This is the pressure tube of a small air cylinder.

- Inside it runs a piston with rubber lip seals for a 32 mm bore, at up to 500 mm/s.
- Each end closes on an aluminium cover. The covers' shoulders are 112 mm apart. Next to its shoulder each cover has a groove 2 mm wide and 30.6 mm across, with a sloped inner side, then a 31.9 mm spigot with an O-ring.
- The covers are turned to 35 mm; the tube may be no larger in diameter.
- Switches strapped to the outside sense a magnet in the piston through the wall.
- Pressure: up to 1.43 MPa in use, 1.5 MPa at proof. A hard landing on the rear cover may pull the tube lengthwise with 3 kN.
- The joints are never opened again.
- Damp workshop air, -5 to 60 °C.

The switches decide the material: a steel that is magnetic would screen the piston's magnet, so the tube is 304 stainless, which also needs no coating in damp air.

It is precision tube of 34 x 32 mm, cut and faced to 112 mm and honed to H9 at Ra 0.4 for the lip seals. The 1 mm wall is ample. At 1.5 MPa the hoop stress is 1.5 x 16 / 1 = 24 MPa, and a 3 kN pull gives 3,000 / 99 mm² = 30 MPa at the rolled ends.

A screw thread of 1 mm pitch would take 0.6 mm of that wall, and the joint needn't open. So after fitting, each end is rolled 0.7 mm inward over 2 mm, into the cover's groove, with a 0.8 mm ramp back to the full bore. The part is drawn in this rolled state. The covers' O-rings stand 32.6 mm across in their grooves, 0.3 mm a side more than the bore, and a square edge would shave them as the covers go in. So before fitting, each end gets a smooth chamfer in the bore, opening to 32.8 mm at 20° to the axis; that is 1.1 mm long and stays within the 2 mm that is rolled. Rolling then closes its mouth to the 31.4 mm drawn. The ramp, which takes the pull, keeps the full 1 mm wall. The rolled joint's hold under 3 kN is to be proved by a pull test.

The model, in CadQuery:

```python
"""Barrel."""

import cadquery as cq

BORE = 32
BARREL_D = 34
BODY_L, REAR_COVER_L, FRONT_COVER_L = 151, 17, 22
ROLL_DEPTH, ROLL_L, ROLL_RAMP = 0.7, 2, 0.8  # the barrel's rolled ends
LEAD_IN = (0.4, 1.1)  # depth and length of the bore's chamfers for the covers' O-rings, cut before the ends are rolled
BARREL_L = BODY_L - REAR_COVER_L - FRONT_COVER_L

run = [(-ROLL_DEPTH, 0), (-ROLL_DEPTH, ROLL_L), (0, ROLL_L + ROLL_RAMP)]
run += [(r, BARREL_L - y) for r, y in reversed(run)]
lead_in = [(LEAD_IN[0] - ROLL_DEPTH, 0), (-ROLL_DEPTH, LEAD_IN[1])]
inside = lead_in + run[1:-1] + [(r, BARREL_L - y) for r, y in reversed(lead_in)]
profile = [(BARREL_D / 2 + r, y) for r, y in run] + [(BORE / 2 + r, y) for r, y in reversed(inside)]

barrel = cq.Workplane("XY").polyline(profile).close().revolve(360, (0, 0, 0), (0, 1, 0))

result = barrel
```
